Please design the bottom front member of a welded machine base. It joins two legs of 60 mm square tube whose inner faces are 1,680 mm apart, and lies flush with their front faces. Take x from its middle, to the right.

- Plates welded under both ends each carry a castor, 130 mm behind the front face. On a bad floor two castors carry the whole machine, 4 kN each.
- A 60 mm square upright stands on it at x = -223, its foot 60 mm above those plates.
- Two small doors turn on M5 shoulder screws driven down into it at x = -181 and x = 828, 9 mm behind the front face.
- A cable tray is welded to its back.

All its joints are welded shut and the base is then painted. It works in a dry, dusty hall. We build 60 bases a year.

The legs set the section: 60 x 60 mm tube keeps the faces flush and gives the upright a full seat. It is S235, sawn to 1,680 mm, which welds and paints with the rest of the base.

The castor sits 100 mm behind the tube's centre line. If this tube took all of that twist, 4 kN x 100 mm is 400 N m. In a closed section with a 3 mm wall that gives 400,000 / (2 x 57² x 3), about 21 N/mm², so 3 mm is ample.

The same wall holds fewer than four turns of an M5 thread. The two door positions therefore get 8 mm holes for weld-in threaded bushes.

Both ends are welded shut, so a 5 mm hole in the middle of the back face lets hot air out during welding. All holes are drilled in a jig before that.

The model, in CadQuery:

```python
"""Front low tube."""

import cadquery as cq

WIDTH = 1800
TUBE, TUBE_WALL, TUBE_R = 60, 3, 5
LONG_SPAN = WIDTH - 2 * TUBE
MULLION_X = -223
LOW_DOOR_GAP = 3
LOW_DOOR_PIVOT = 9
LOW_BAY_X0, LOW_BAY_X1 = MULLION_X + TUBE / 2, LONG_SPAN / 2
WELD_BUSH = {4: (7, 8), 5: (8, 10)}  # diameter, length


def tube(length):
    bore = TUBE - 2 * TUBE_WALL
    outer = cq.Workplane("XY").box(length, TUBE, TUBE).edges("|X").fillet(TUBE_R)
    inner = cq.Workplane("XY").box(length, bore, bore).edges("|X").fillet(TUBE_R - TUBE_WALL)
    return outer.cut(inner)


# lets the air out in welding
vent = cq.Workplane("XZ", origin=(0, TUBE / 2, 0)).circle(5 / 2).extrude(TUBE_WALL)

LOW_PIVOT_XS = (LOW_BAY_X0 + LOW_DOOR_GAP + LOW_DOOR_PIVOT, LOW_BAY_X1 - LOW_DOOR_GAP - LOW_DOOR_PIVOT)

# A tube's wall is too thin for this thread: it takes a weld-in bush.
bushes = (
    cq.Workplane("XY", origin=(0, 0, TUBE / 2))
    .pushPoints([(x, LOW_DOOR_PIVOT - TUBE / 2) for x in LOW_PIVOT_XS])
    .circle(WELD_BUSH[5][0] / 2)
    .extrude(-TUBE_WALL)
)

result = tube(LONG_SPAN).cut(vent).cut(bushes)
```
